Two welded frames of a beach track never come out at exactly the same width, and this part fills the gap where they are bolted together. On each side a flat lug faces a rail's web, nominally 2 mm apart and anywhere from 1 to 3 mm. Two M8 bolts cross the gap, 85 mm apart on the rail's middle line. From the first bolt, the lug's flat face runs from -24 to 147 mm along the rail and 50 mm up and down. The joint passes about 700 N along the rail, and is wetted by salt water. 80 are needed a year.

The gap is only known once both frames are welded, so this is a loose plate chosen at assembly. The nominal one is 2 mm thick, and the same outline is cut in other thicknesses from 1 to 3 mm. It is 316, like any wetted metal here, laser cut and passivated.

One plate spans both bolts, so the pair can't be packed unequally. It is 125 × 40 mm: 20 mm beyond each bolt's centre all round, well past the 7 mm that an M8 head covers. It starts 4 mm clear of the end of the lug's flat. The holes are closed, 9 mm in diameter, so a slackened joint doesn't drop its shim into the sand. The bolts' clamping passes the load along the rail by friction, from the lug through the shim to the rail. So the shim is squeezed and also sheared, but 700 N over its face of some 4850 mm² is only about 0.14 MPa.

CAD program (build123d, mm):

```python
"""Lug shim."""

from build123d import *

CUT = Mode.SUBTRACT
CLEAR = {3: 3.4, 4: 4.5, 5: 5.5, 6: 6.6, 8: 9, 10: 11}  # ISO 273 clearance holes
TRACK_Y = 425
JOINT_HOLE = 30
SHIM_T, SHIM_H = 2, 40  # shims from 1 to 3 take up the widths of tower and shore section as welded
LUG_BOLT_Y = (TRACK_Y + JOINT_HOLE, 540)


def window(u0, u1, v0, v1, r=0, mode=Mode.ADD):
    """A rectangle in a sketch, by its sides."""
    with Locations(((u0 + u1) / 2, (v0 + v1) / 2)):
        if r:
            RectangleRounded(abs(u1 - u0), abs(v1 - v0), r, mode=mode)
        else:
            Rectangle(abs(u1 - u0), abs(v1 - v0), mode=mode)


def holes(points, d):
    """Round holes in a sketch."""
    with Locations(*points):
        Circle(d / 2, mode=CUT)


with BuildPart() as shim:
    with BuildSketch(Plane.YZ):
        window(-SHIM_H / 2, LUG_BOLT_Y[1] - LUG_BOLT_Y[0] + SHIM_H / 2, -SHIM_H / 2, SHIM_H / 2, 5)
        holes([(y - LUG_BOLT_Y[0], 0) for y in LUG_BOLT_Y], CLEAR[8])
    extrude(amount=SHIM_T)

result = shim.part
```
